Design a holder to which upright bundles of cables and air hoses are tied, on the steel walls of a punch press's frame. One shape must serve two places.

- **Drive housing.** Datum: midway between two bundles, 26 and 28 mm thick, whose centres are 108 mm apart. Cable holes in the wall, above and below, leave 445 mm of free height. A sensor box begins 125 mm to one side of the datum.
- **Throat.** Datum: the inner face of the frame's side plate, whose edge is flush with the wall that carries the holder. Bundles of 12.5 and 20 mm run 41 and 68 mm from it. Two chain-tensioning screws, one above the other, stand out of the wall 132 mm from the datum and leave 472 mm of free height between their heads. The edge of a moving sheet comes within 75 mm of the wall behind the bundles.
- **Load:** the bundles' own weight, shaken by 300 hits a minute.
- **Access:** from the front only; ties must be replaceable.
- **Heat:** the bare frame is stress relieved in a furnace with its fittings on, then painted.
- **Number:** 240 a year.

Ties need something to pass behind, and the wall can only be reached from the front. So this is a channel with its open side to the wall and its face cut into rungs.

It is 3 mm S235, laser cut and folded. The legs' edges are welded to the frame, and plain steel goes through the furnace and takes the frame's paint.

- **Length, 384 mm:** five rungs at 90 mm pitch fit the housing's 445 mm. A sixth would make it 474.
- **Depth, 40 mm:** 37 mm stays free behind the rungs for a tie's tail. In the throat, ladder, tie and 20 mm bundle take about 63 of the 75 mm.
- **Width, 180 mm:** it takes both housing bundles side by side and stays 35 mm clear of the sensor box.
- **Windows, 148 x 66 mm:** fingers reach behind the middle rungs through them.
- **Slots:** eight to a rung, 12 x 8 mm at 18 mm pitch, so the differently spaced bundles of both places can be tied.

The model, in FreeCAD:

```python
"""Short ladder.

x = 0 is the face of the wall behind it, and z = 0 is half its height. y = 0 is the datum in the housing;
in the throat it lies 95 mm from the side plate's inner face, which is toward -y.
"""

import FreeCAD as App
import Part
from FreeCAD import Vector

STOUT = 3
LADDER_W = 180
LADDER_D = 40
RUNG = 24
RUNG_PITCH = 90


def grid(us, vs):
    return [(u, v) for u in us for v in vs]


def row(pitch, count):
    return [pitch * (k - (count - 1) / 2) for k in range(count)]


def block(depth, width, height, r):
    """A box from x = 0, centred in y and z, with its upright edges at x = depth rounded."""
    box = Part.makeBox(depth, width, height, Vector(0, -width / 2, -height / 2))
    edges = [e for e in box.Edges
             if abs(e.CenterOfMass.x - depth) < 1e-3 and abs(e.CenterOfMass.z) < 1e-3]
    return box.makeFillet(r, edges)


def opening(width, height, r=0):
    """A cutter along x, centred in y and z, with corner radius r."""
    box = Part.makeBox(LADDER_D, width, height, Vector(0, -width / 2, -height / 2))
    if r:
        edges = [e for e in box.Edges if abs(e.CenterOfMass.x - LADDER_D / 2) < 1e-3]
        box = box.makeFillet(r, edges)
    return box


rungs = 5
length = RUNG_PITCH * (rungs - 1) + RUNG

body = block(LADDER_D, LADDER_W, length, 2 * STOUT)
body = body.cut(block(LADDER_D - STOUT, LADDER_W - 2 * STOUT, length, STOUT))

window = opening(LADDER_W - 2 * 16, RUNG_PITCH - RUNG, 6)
slot = opening(12, 8)
cutters = [window.translated(Vector(0, y, z)) for y, z in grid([0], row(RUNG_PITCH, rungs - 1))]
cutters += [slot.translated(Vector(0, y, z)) for y, z in grid(row(18, 8), row(RUNG_PITCH, rungs))]
body = body.cut(cutters)

result = body
Part.show(result)
```
